The user of a waffle maker must see from outside whether a small neon lamp inside the lid is lit, without being able to touch anything live. Positions are in mm from the window's centre, with z counted outward from the joint of the housing. The window is 30 x 13 with round ends, in a 2.5 thick wall whose outer face is at z 45.5. Two bosses for 2.9 screws end at z 35, at x ±16.5 and 7.5 toward the handle. The lamp lies along x with its axis at z 31 in a 5 mm sleeve, and its clip shares one of the screws. The heater's live ends rise to z 40 at x ±27, 14 away from the handle. The window may be knocked and wiped, and the air behind it is warm. We need 60,000 a year.

Light has to cross 10.5 mm from the bosses to the outer face, and the window is also a barrier in front of live wiring. Polycarbonate is clear, takes knocks and can be tinted orange; it is injection moulded.

The part is a cup with 1.5 mm walls, which puts its end 0.5 mm proud of the housing, with a rounded edge. It goes in from inside. Its flange is 2 mm wider than the window all round, so it cannot be pulled out; a push from outside is taken by the two screws. Two ears toward the handle carry the screws.

The outer face has conical dimples, 1.3 mm wide and 0.25 mm deep. They spread the small lamp's glow over the window and blur the wiring behind it. The cup's sides taper by 1° for release and for easy entry into the window.

The part in FreeCAD (millimetres):

```python
"""Lens."""

import FreeCAD as App
import Part
from FreeCAD import Vector
from math import hypot, radians, sqrt, tan

FACE = 45.5
DRAFT = 1.5
LENS_Y, LENS_W, LENS_H = 60, 30, 13
LENS_SEAT = 35
LENS_T = 1.5
LENS_RIM = 2
LENS_HOLES = 33
SMALL_CLEAR = 3.4
CLIP_REACH = 7.5
LENS_SCREWS = [(s * LENS_HOLES / 2, LENS_Y + CLIP_REACH) for s in (1, -1)]


def block(x, y, w, l, z0, z1, r, taper=DRAFT):
    """A block of w x l at z0 that narrows toward z1; a negative taper widens it."""
    h = abs(z1 - z0)
    inset = h * tan(radians(taper))
    cx, cy = w / 2 - r, l / 2 - r

    # Two crossing slabs with sloped sides, and a quarter cone in each corner
    along = Part.Face(Part.makePolygon([
        Vector(-cx, -l / 2, 0),
        Vector(-cx, l / 2, 0),
        Vector(-cx, l / 2 - inset, h),
        Vector(-cx, -l / 2 + inset, h),
        Vector(-cx, -l / 2, 0),
    ])).extrude(Vector(2 * cx, 0, 0))
    across = Part.Face(Part.makePolygon([
        Vector(-w / 2, -cy, 0),
        Vector(w / 2, -cy, 0),
        Vector(w / 2 - inset, -cy, h),
        Vector(-w / 2 + inset, -cy, h),
        Vector(-w / 2, -cy, 0),
    ])).extrude(Vector(0, 2 * cy, 0))
    cone = Part.makeCone(r, r - inset, h, Vector(0, 0, 0), Vector(0, 0, 1), 90)
    corners = [
        cone.rotated(Vector(0, 0, 0), Vector(0, 0, 1), 90 * i).translated(Vector(sx * cx, sy * cy, 0))
        for i, (sx, sy) in enumerate([(1, 1), (-1, 1), (-1, -1), (1, -1)])
    ]

    solid = along.multiFuse([across] + corners).removeSplitter()
    if z1 < z0:
        solid = solid.rotated(Vector(0, 0, 0), Vector(1, 0, 0), 180)
    return solid.translated(Vector(x, y, z0))


top, round_end = FACE + 0.5, LENS_H / 2

# A narrow flange, with its ears away from the heater's ends
flange = block(0, 0, LENS_W + 2 * LENS_RIM, LENS_H + 2 * LENS_RIM, LENS_SEAT, LENS_SEAT - LENS_T, round_end + LENS_RIM - 0.1)
ears = block(0, CLIP_REACH, LENS_HOLES + 8, 8, LENS_SEAT, LENS_SEAT - LENS_T, 3)
body = block(0, 0, LENS_W, LENS_H, LENS_SEAT, top, round_end - 0.1, 1)
top_face = max(body.Faces, key=lambda f: f.CenterOfMass.z)
body = body.makeFillet(0.7, top_face.Edges)
part = flange.multiFuse([ears, body]).removeSplitter()

cavity = block(0, 0, LENS_W - 2 * LENS_T, LENS_H - 2 * LENS_T, LENS_SEAT - LENS_T, top - LENS_T, round_end - LENS_T - 0.1, 1)
screws = [Part.makeCylinder(SMALL_CLEAR / 2, top, Vector(x, y - LENS_Y, 0)) for x, y in LENS_SCREWS]
part = part.cut(cavity).cut(screws)

# diffusing texture
pitch = 2 * 0.9
grid = [
    ((i - 7) * pitch * sqrt(3) / 2, (j - 2) * pitch + (pitch / 4 if i % 2 else -pitch / 4))
    for i in range(15)
    for j in range(5)
]
dimples = [(x, y) for x, y in grid if hypot(max(abs(x) - LENS_W / 2 + round_end, 0), y) < round_end - 1.9]
texture = [
    Part.makeCone(1.3 / 2, 1.3 / 2 - 0.25 * tan(radians(60)), 0.25, Vector(x, y, top), Vector(0, 0, -1))
    for x, y in dimples
]

result = part.cut(texture)
Part.show(result)
```
